This tube joins a robot gripper to the robot's clamp and houses its sliding stem. Distances run from the gripper's rear end, forwards.

- Robot clamp: 20 mm split bore, at least 30 mm long, gripping anywhere from 5 to 65 mm. It may squeeze the tube by 0.1 mm.
- Guide bush: 16.64 mm outside, from 66.5 to 82.1 mm. Its rear rim is 17.15 mm across and 1.2 mm thick. It must stay put under 400 N forwards and 7 N m of twist.
- Tail nut of the stem: 17.10 mm across, slides between 6 and 62.5 mm.
- End plug: M18 × 0.75, reaching to 5.5 mm, with a 19.3 mm rim from 0 to 1 mm.
- Collar: 18.2 mm bore, 7.2 mm deep, its rear face at 75 mm.
- Side load: 150 N at 195 mm.
- Greased inside; lint outside.
- 600 a year.

The tube must be thin, because clamp and nut leave little between them. I turn it from 7075-T6 and hard anodise it for the sliding nut, with the collar's neck and the bush seat masked. The outside is 19.95 mm, which leaves room for the coat under 20 mm.

One 17.25 mm bore does three jobs: the nut runs in it, it is the core of the M18 × 0.75 thread, and the bush's rim passes through it from the rear. The wall is 1.35 mm. With the clamp's front edge at 35 mm, the side load gives 150 × 160 / 344 mm³ = 70 MPa.

The bush seat is 16.6 mm, a 0.04 mm press fit that has to hold the twist. Its shoulder at 67.7 mm takes the forward pull on 14.6 mm², or 27 MPa, so the press fit need not. The neck for the collar is 18.23 mm across and 7.1 mm long, with a wall of 0.8 mm. Running bore, bush seat and thread are cut in one holding, so they share an axis.

The part in FreeCAD (millimetres):

```python
"""Shank."""

import FreeCAD as App
import Part
from FreeCAD import Vector

EDGE = 0.3  # edge break and lead-in
LEAD_IN = 0.5
FINE_PITCH = 0.75
SHANK_D = 19.95  # 20 0/-0.05 after hard anodising, for a 20 mm end-of-arm clamp
SHANK_L = 75
COLLAR_BORE = 18.2
NECK_D, NECK_L = COLLAR_BORE + 0.03, 7.1  # a light press fit: the collar stays on for good and carries nothing
PLUG_THREAD = 18
PLUG_L = 5.5
PLUG_RIM = 1
SHANK_BORE, SHANK_THREAD = PLUG_THREAD - FINE_PITCH, PLUG_L + 2 * FINE_PITCH
SEAT_Z = 6
TRAVEL = 50
STEM_Z = SEAT_Z + TRAVEL
TAIL_NUT_L = 6.5
BUFFER_L = 4
BUSH_Z = STEM_Z + TAIL_NUT_L + BUFFER_L
BUSH_SEAT = 16.6
BUSH_RIM = 1.2


def turned(points):
    """The half section (radius, z) of a round piece."""
    corners = [Vector(x, 0, z) for x, z in points]
    return Part.Face(Part.makePolygon(corners + corners[:1]))


r, bore, seat, thread, top = SHANK_D / 2, SHANK_BORE / 2, BUSH_SEAT / 2, PLUG_THREAD / 2, SHANK_L + NECK_L
shank = turned([
    (thread, PLUG_RIM), (r - EDGE, PLUG_RIM), (r, PLUG_RIM + EDGE), (r, SHANK_L), (NECK_D / 2, SHANK_L),
    (NECK_D / 2, top - LEAD_IN), (NECK_D / 2 - EDGE, top), (seat, top),
    (seat, BUSH_Z + BUSH_RIM), (bore, BUSH_Z + BUSH_RIM), (bore, SHANK_THREAD), (thread, SHANK_THREAD),
]).revolve(Vector(0, 0, 0), Vector(0, 0, 1), 360)

result = shank
Part.show(result)
```
